- Joins a robot's tether feeder to its upright.
- Datum: the upright's face, x = 0; the underside of the feeder's channel, z = 0; the middle of both, y = 0.
- Upright: a 20 mm slotted profile. Its slot takes M4 nuts at any height.
- Channel: an aluminium U, open at the top, 50 wide, 64 high and 2 thick. Its end stands against the upright.
- A spindle in the channel, 186 mm from the upright, must be set exactly over a drum's axis on assembly, and must return there after a repair.
- A cable grommet in the channel's floor starts at x 21.5.
- Load: 1.5 kg about 200 mm out, and tether tugs of 12 N at 700 mm.
- Needed: 6 a year.

This is a small bracket with a demand on position: strength is easy, but the spindle must find its axis again after every repair.

A solid block of aluminium 6061-T6, milled from plate, fills the channel's end: 46 mm wide, 62 high and 15 thick, clear of the grommet. Two M4 screws at z 14 and 50 hold it to the upright. The load is 1.5 x 9.81 x 0.2 + 12 x 0.7 = 11 N m. Over the 48 mm from the lower edge to the upper screw this makes about 240 N, which one M4 carries. A tug to the side is worse: the block then levers on the edge of the upright's face, about 9 mm from the screws, and 12 x 0.7 / 0.009 = 930 N comes on the two. With 60 N from the weight, the upper one bears about 530 N, which an M4 carries too.

Each flank has two M3 threads for the channel and two 3 mm dowel holes, at z 8 and 56, near the block's ends. The dowel holes are reamed through channel and block together once the spindle is set. After that the dowels keep the position, as long as the block stays on the upright, and the channel's screws only clamp.

A repair must be able to take the channel off. The dowel holes are blind, and at 2.98 wide they would hold pressed 3 mm pins for good. So they are 3 H7, for pins 3 h8 x 16 with a drop of thread lock. The channel's designer is asked for 3 H7 in its four dowel holes too. The pins stand 6 mm out of the channel, where pliers twist and draw them. Their play, 0.024 mm at most in the block and as much in the channel, lets each flank move 0.024 mm either way. Over the block's width of 46 mm and the 178 mm from pins to spindle, this shifts the spindle by about 0.2 mm either way.

CAD program (CadQuery, mm):

```python
"""Feeder root. Here x = 0 is the spindle's axis, and the upright's face lies at x = -186; y and z are the brief's."""

import cadquery as cq

SKIN = 2
RAIL = 20
DRUM_X = 168
UPRIGHT_X = -28
FEEDER_X = (UPRIGHT_X + RAIL / 2 - DRUM_X, 23)
FEEDER_Y = 25
FEEDER_H = 64
PITCH_OF = {2: 0.4, 2.5: 0.45, 3: 0.5, 4: 0.7, 5: 0.8, 6: 1}
CLEAR = {2: 2.4, 2.5: 2.9, 2.9: 3.4, 3: 3.4, 3.5: 4, 4: 4.5, 5: 5.5, 6: 6.6}

ROOT_SCREWS = (14, 50)
ROOT_SIDE, ROOT_DOWELS = ([(FEEDER_X[0] + 8, z) for z in heights] for heights in ((20, 44), (8, 56)))  # the dowels keep the spindle on the drum's axis

w, x0 = FEEDER_Y - SKIN, FEEDER_X[0]

root = (
    cq.Workplane("YZ", origin=(x0, 0, 0))
    .moveTo(0, (SKIN + FEEDER_H) / 2)
    .rect(2 * w, FEEDER_H - SKIN)
    .extrude(15)
    .edges("|X and <Z")
    .fillet(3)
    .pushPoints([(0, z) for z in ROOT_SCREWS])
    .circle(CLEAR[4] / 2)
    .cutThruAll()
)

# the tap drill of a blind thread goes three pitches deeper
side = cq.Workplane("XZ", origin=(0, w, 0))
threads = side.pushPoints(ROOT_SIDE).circle(3 / 2).extrude(7.5)
tap_drills = side.pushPoints(ROOT_SIDE).circle((3 - PITCH_OF[3]) / 2).extrude(7.5 + 3 * PITCH_OF[3])
dowels = side.pushPoints(ROOT_DOWELS).circle(3 / 2).extrude(8)  # a slip fit: the pins are drawn for a repair

for holes in (threads, tap_drills, dowels):
    root = root.cut(holes).cut(holes.mirror("XZ"))

result = root
```
